A drone's battery lies on a flat deck under a lid, and needs locating at each end. Your part does that, and also ends the stroke of the lid's catch spring.

Datum: the pack's centre, y toward your end, z = 0 on top of the spring's flat foot, where your part stands. The pack is 42 wide, 148 long and 50 high, on a 1.5 mm pad. It may be 2 mm over size or swollen, and is dropped in by hand. M3 clearance holes come up through deck and spring foot, together 1.9 mm thick, at x = ±5, y = 79; they pass thread-forming screws of 2.9 x 9.5.

The steel spring is 18 mm wide. Its upright blade has its inner face at y = 84.6 and bends from z = 2. It must not lean in by more than 9°. When the aircraft is bumped in handling, the 0.79 kg pack can push endwise with 16 N. There is one at each end: 200 a year.

One printed ASA block can do both jobs, and its sloping back costs nothing extra. It is printed on its sole and solid, so that the two screws from below hold in their 2.3 mm pilot holes. They also clamp the spring's foot.

The front face stands at y = 76, which leaves 2 mm at each end of a normal pack and 1 mm when it is over size. Low guides, 10 mm long, set 45 mm between them for the width. The upper inner edges of post and guides slope by 1.2 mm, so a pack dropped by hand finds its way in.

The post is 18 mm wide, like the spring, and 36 mm high. At its top the back lies at y = 79.2, exactly where the blade arrives at 9°: 84.6 - 34 x tan 9°. The base is 6 mm thick. The pack's 16 N at mid-height bends it with only about 4 MPa, which matters because the load pulls across the layers.

The part in FreeCAD (millimetres):

```python
"""Battery stop."""

import math
import FreeCAD as App
import Part
from FreeCAD import Vector

WIDE_PILOT = 2.3
BAY_L, BAY_W = 152, 45  # between the stops and between their guides: room for a pack that is 2 mm over size, or swollen
STOP_H, STOP_BASE, STOP_KNEE = 36, 6, 12
GUIDE_L, GUIDE_H, GUIDE_T, BAY_LEAD_IN = 10, 14, 2, (1.2, 3)
LEAF_W = 18
LEAF_T = 0.4
LEAF_R = 2
LEAF_Y = 85
LEAF_SCREWS, LEAF_SCREW_Y = 10, BAY_L / 2 + STOP_BASE / 2
CATCH_SWING = 9  # degrees, or 6 mm at the button; the leaf then meets the battery stop, at half its yield


def prism(points, direction):
    """A closed polygon, extruded."""
    return Part.Face(Part.makePolygon(points + points[:1])).extrude(direction)


def make_battery_stop():
    """Locates one end of the battery, clamps the foot of a catch's leaf, and ends the leaf's stroke."""
    y, x, (deep, high) = BAY_L / 2, BAY_W / 2, BAY_LEAD_IN
    rest = LEAF_Y - LEAF_T - (STOP_H - LEAF_R) * math.tan(math.radians(CATCH_SWING))
    profile = [(y, 0), (y + STOP_BASE, 0), (y + STOP_BASE, STOP_KNEE), (rest, STOP_H), (y + deep, STOP_H), (y, STOP_H - high)]
    stop = prism([Vector(-LEAF_W / 2, v, w) for v, w in profile], Vector(LEAF_W, 0, 0))
    wall = Part.makeBox(2 * (x + GUIDE_T), GUIDE_T, GUIDE_H, Vector(-x - GUIDE_T, y, 0))
    profile = [(x, 0), (x + GUIDE_T, 0), (x + GUIDE_T, GUIDE_H), (x + deep, GUIDE_H), (x, GUIDE_H - high)]
    guide = prism([Vector(u, y, w) for u, w in profile], Vector(0, -GUIDE_L, 0))
    stop = stop.multiFuse([wall, guide, guide.mirror(Vector(0, 0, 0), Vector(1, 0, 0))]).removeSplitter()
    for side in (-1, 1):
        stop = stop.cut(Part.makeCylinder(WIDE_PILOT / 2, 9, Vector(side * LEAF_SCREWS / 2, LEAF_SCREW_Y, 0)))
    return stop


result = make_battery_stop()
Part.show(result)
```
